Three of these hold a resolver's stator in a motor after it has been turned to its electrical zero. Heights are from the shield's face, radii from the shaft's axis.

- Each sits under an M3 cap screw at radius 22.5, threaded into the shield, whose face ends at radius 26.0.
- The resolver's rim ends at radius 18.4, and its upper face is 1.0 mm above the shield.
- Above the rim the resolver's neck is at radius 16.5 and must not be touched.
- With the screws slack the stator must turn freely; tightened, it must not shift.
- The screws are reached only from behind, so the part should be easy to place.
- 3,000 a year.

A round clamp works at any angle, so nobody has to line it up in a deep chamber. It is turned, drilled and parted off from 303 bar, then tumbled.

It is a stepped washer. The 11 mm head overlaps the rim by 1.4 mm and stays 0.5 mm from the neck. The 7.6 mm heel beneath it clears the rim's edge by 0.3 mm.

The heel is 0.8 mm high, less than the rim's 1.0 mm. So the head meets the rim first, with 0.2 mm still open under the heel. As the screw tightens, the clamp tips until its heel stands on the outer edge of the shield's face, which ends 0.3 mm short of the heel's far edge. The rim then takes 3.5 / 7.6 = 46% of the screw's force, and the shield the rest. A heel as high as the rim could bottom out first and leave the resolver loose.

The head is 2.5 mm thick and the hole 3.4 mm.

The model, in build123d:

```python
"""Resolver clamp. Its head meets the resolver first; the screw then tips it until its heel stands on the outer edge of the shield's face.

z is the screw's axis, and z = 0 is the heel's underside, CLAMP_NIP above the shield's face before the screw is tightened.
A size that ends in _AT is a distance behind the motor's mounting face; the shield's face is at BOSS_AT.
"""

from build123d import *

CLEARANCE_HOLE = {3: 3.4, 4: 4.5}
BOSS_AT = 184
RESOLVER_AT = 179
RESOLVER_RIM = 6
CLAMP_D, CLAMP_T, CLAMP_HEEL_D, CLAMP_NIP = 11, 2.5, 7.6, 0.2
CLAMP_AT = BOSS_AT + CLAMP_NIP
CLAMP_HEEL = RESOLVER_AT + RESOLVER_RIM - CLAMP_AT


def half_section(points):
    """A sketch of (radius, z) corners, to revolve about z."""
    with BuildSketch(Plane.XZ) as section:
        Polygon(*points, align=None)
    return section.sketch


r, top = CLEARANCE_HOLE[3] / 2, CLAMP_HEEL + CLAMP_T
with BuildPart() as clamp:
    revolve(half_section([(r, 0), (CLAMP_HEEL_D / 2, 0), (CLAMP_HEEL_D / 2, CLAMP_HEEL), (CLAMP_D / 2, CLAMP_HEEL),
                          (CLAMP_D / 2, top), (r, top)]), Axis.Z)

result = clamp.part
```
